- At each corner of a roller deck a guide flares outward to catch containers. Under the flare is a hole, at two corners down to a drive chain, and this part closes it.
- Along the vehicle, from its middle: the frame's outer face is at 823 mm. The guide's inner face leans from 800 mm to 875 mm.
- Across the vehicle, from its centreline: that lean starts at 610 mm and ends at 889 mm.
- Guide: 8 mm thick, lower edge 500 mm above the floor.
- Below: a bearing housing reaches 492 mm. A chain passes 866 mm from the vehicle's middle and reaches 824 mm from its centreline. It runs highest 770 mm from the centreline, where its top is at 497 mm.
- Above: container bases slide by at 508 mm.
- It keeps out fingers and dropped straps; nobody stands on it.
- 100 a year, left and right hands in equal number.

The hole is a wedge: nothing where the guide crosses the frame's face, and 52 mm wide at the flank. The plate follows it, from 5 mm wide at 660 mm to 57 mm at 889 mm. The guide's lower edge rests on it along the slant, where it is welded.

Height is tight. With its top at 500 mm, level with the guide's edge, 3 mm of S235 leaves 5 mm over the bearing housing and 8 mm under a container. Thicker plate would eat into the first gap for no gain, since only hands and straps touch it.

The slanting edge is a little flatter than the guide. Farther in it stands out by up to 7 mm, still 12 mm short of the chain where that runs highest. Toward the frame there is a 1 mm gap, so the guide can be unscrewed with the plate on it.

It is flat and has no holes, so turned over it fits the other hand. It is laser-cut, tumbled and painted with the guide.

The model, in build123d:

```python
"""Mouth plate. The floor of the guide's flare, which would else be open down to the chain.

x runs across the vehicle from its centreline and y along it from its middle. As drawn, z = 0 is the plate's underside, 497 mm above the floor."""

import math
from build123d import *

SIDE = 900
FRAME_Y = 808
FRAME_T = 15
FRAME_OUT = FRAME_Y + FRAME_T
FRAME_END_T = 10
FRAME_X = SIDE - FRAME_END_T
GUIDE_Y = 800
FLARE_Y = 875
FLARE_ANGLE = 15
FLARE_X = round(FRAME_X - (FLARE_Y - GUIDE_Y) / math.tan(math.radians(FLARE_ANGLE)))
MOUTH_T = 3
POINT = 0.3  # length of a drill's point, in diameters


def turned(*half):
    """A solid of revolution about Z from its half section, as (radius, z)."""
    return Solid.revolve(Face(Wire.make_polygon([(r, 0, z) for r, z in half])), 360, Axis.Z)


def cut_holes(holes):
    tools = []
    for h in holes:
        r, depth = h.get("ream", h["d"]) / 2, h["depth"]
        mouth, sink = h.get("tap", 2 * r) / 2, h.get("countersink", 0) / 2
        half = [(0, 0), (sink, 0), (mouth, sink - mouth)] if sink else [(0, 0), (mouth, 0)]
        if "tap" in h:
            half += [(mouth, h["tap_depth"]), (r, h["tap_depth"])]
        tools.append(Plane(h["at"], z_dir=h["along"]) * turned(*half, (r, depth - 2 * POINT * r), (0, depth)))
    if tools:
        add(tools, mode=Mode.SUBTRACT)


GUIDE_MOUTH = (FRAME_X - 1, FLARE_Y)
outline = [(FLARE_X + 50, FRAME_OUT + 1), (GUIDE_MOUTH[0], FRAME_OUT + 1), (GUIDE_MOUTH[0], FLARE_Y + 6), (FLARE_X + 50, FRAME_OUT + 6)]
thick = MOUTH_T
holes = ()
radius = 2
rounds = ()
windows = ()

with BuildPart() as part:
    with BuildSketch() as flat:
        add(Face(Wire.make_polygon(outline if sum(a[0] * b[1] - a[1] * b[0] for a, b in zip(outline, [*outline[1:], outline[0]])) > 0 else outline[::-1])))
        if radius:
            fillet(flat.vertices(), radius)
        for x, y, d in rounds:
            with Locations((x, y)):
                Circle(d / 2, mode=Mode.SUBTRACT)
        for x, y, w, h in windows:
            with Locations((x, y)):
                RectangleRounded(w, h, min(20, 0.45 * min(w, h)), mode=Mode.SUBTRACT)
    extrude(amount=thick)
    cut_holes(holes)

result = part.part
```
